Between a crank wheel and the ball of a connecting-rod end there is a 12 mm gap, and we need the piece that fills it. An M8 screw passes through ball and gap into the aluminium wheel and clamps the stack with about 6 kN.

The ball is 12 mm wide and has flat ends 10.4 mm across. The eye round it is 22 mm in diameter and 9 mm wide, so its face stands 1.5 mm back from the ball's end. It leans about 1 degree and must turn freely. The rod pushes and pulls through the ball's centre, 18 mm from the wheel, with up to 650 N, 45 times a minute, 8 hours a day. The joint must never rock. We need 24 a year.

The load tries to tip the stack on the wheel: 650 N x 18 mm = 11.7 N m. A ring-shaped foot face, 13.4 mm outside and 8.2 mm inside, stays in contact all round while the moment is under 2.3 mm times the clamp. That takes 5.1 kN, and the screw gives 6 kN.

The two ends have different jobs, so they have different diameters. The foot is 14 mm, which spreads the clamp over 88 mm² and presses the aluminium with only 68 MPa. The nose is 11 mm, just enough to cover the ball's 10.4 mm flat. A short cone joins them, and the last 2 mm is straight, so the eye has free space beside it.

At the ball the contact ring is only about 32 mm², or 187 MPa. That calls for steel, and 303 stainless turns easily and does not rust. The bore is 8.2 mm and the length 12 mm.

The part in build123d (millimetres):

```python
"""Crank spacer."""

from build123d import *

CRANK_SPACER = (14, 11, 8.2, 12)


def bored(outside, bore):
    return [(bore / 2, outside[0][1]), *outside, (bore / 2, outside[-1][1])]


def spacer_outline(sizes):
    foot, nose, _, length = sizes
    return [(foot / 2 - 0.3, 0), (foot / 2, 0.3), (foot / 2, length - 5), (nose / 2, length - 2), (nose / 2, length)]


outline = bored(spacer_outline(CRANK_SPACER), CRANK_SPACER[2])

with BuildPart() as piece:
    with BuildSketch(Plane.XZ):
        with BuildLine():
            Polyline(*outline, close=True)
        make_face()
    revolve(axis=Axis.Z)

result = piece.part
```
